- Turns a rack of sack-carrying fingers through 42° and back, up to 1,000 times an hour.
- Datum: the middle of the shaft's length.
- Two bearing units with 30 mm bores stand at ±220 mm.
- Two swing arms, 35 mm thick, sit at ±300 mm. Two levers, 20 mm thick, sit at -88 and -130 mm. All four have 30 mm bores with keyways for 8 x 7 x 28 mm keys and must keep their angle to each other.
- An air cylinder pulls and pushes between the levers with up to 3,010 N, at most 99 mm from the axis: 298 N m.
- Dusty hall, no lubrication on the open lengths.
- Needed: 300 a year, two per gripper.

One plain diameter suits all six neighbours, so the shaft is a chromed C45 bar of 30 mm, turned to 640 mm with 1 mm chamfers. That puts the ends 2.5 mm outside the swing arms. The chrome resists rust where the shaft lies open to dust.

Four key seats, 28 x 8 mm and 4 mm deep, lie in one line along the shaft, so arms and levers keep their angle and all seats are milled in one clamping.

The worst section is at the levers. Between bearings 440 mm apart the cylinder bends the shaft with 3,010 x 111 x 329 / 440 = 250 N m. Counting only the 26 mm under the key seats, that is 145 MPa. The torque adds 86 MPa of shear, together about 208 MPa, below C45's yield.

That covers a single stroke. But the load reverses up to 1,000 times an hour, so fatigue at the key seats decides. On the full 30 mm, bending is 94 MPa and shear 56 MPa. The seats' notches raise these about 2.5 and 1.5 times, together to 276 MPa, and C45 lasts only up to about 250 MPa. If every stroke takes the full force, the shaft as drawn can crack at the levers. Before it is made, the bar must change to chromed 42CrMo4, quenched and tempered, of the same size. Notches weaken that steel more, by about 3 and 1.8 times, which makes 330 MPa, but it lasts up to about 390 MPa.

The model, in OpenSCAD:

```openscad
// Rack shaft.

$fn = 96;

RACK_SHAFT = 30;
RACK_SHAFT_LONG = 640;
KEY = [28, 8, 7];  // DIN 6885 A
KEY_FLOOR = 11;
SWING_ARM_X = 300;
CYLINDER_X = 109;
LEVER_THICK = 20;
LEVER_GAP = 22;
LEVER_XS = [for (way = [-1, 1]) CYLINDER_X + way * (LEVER_GAP + LEVER_THICK) / 2];
KEY_SEATS = [-SWING_ARM_X, -LEVER_XS[0], -LEVER_XS[1], SWING_ARM_X];
CHAMFER = 1;

module chamfered_rod(d, long, c) {
    r = d / 2;
    h = long / 2;
    rotate_extrude()
        polygon([
            [0, -h], [r - c, -h], [r, -h + c],
            [r, h - c], [r - c, h], [0, h]
        ]);
}

// Round-ended slot, its length along y
module slot(long, wide) {
    hull()
        for (way = [-1, 1])
            translate([0, way * (long - wide) / 2])
                circle(d = wide);
}

difference() {
    chamfered_rod(RACK_SHAFT, RACK_SHAFT_LONG, CHAMFER);
    for (z = KEY_SEATS)
        translate([KEY_FLOOR, 0, z])
            rotate([90, 0, 90])
                linear_extrude(KEY[2])
                    slot(KEY[0], KEY[1]);
}
```
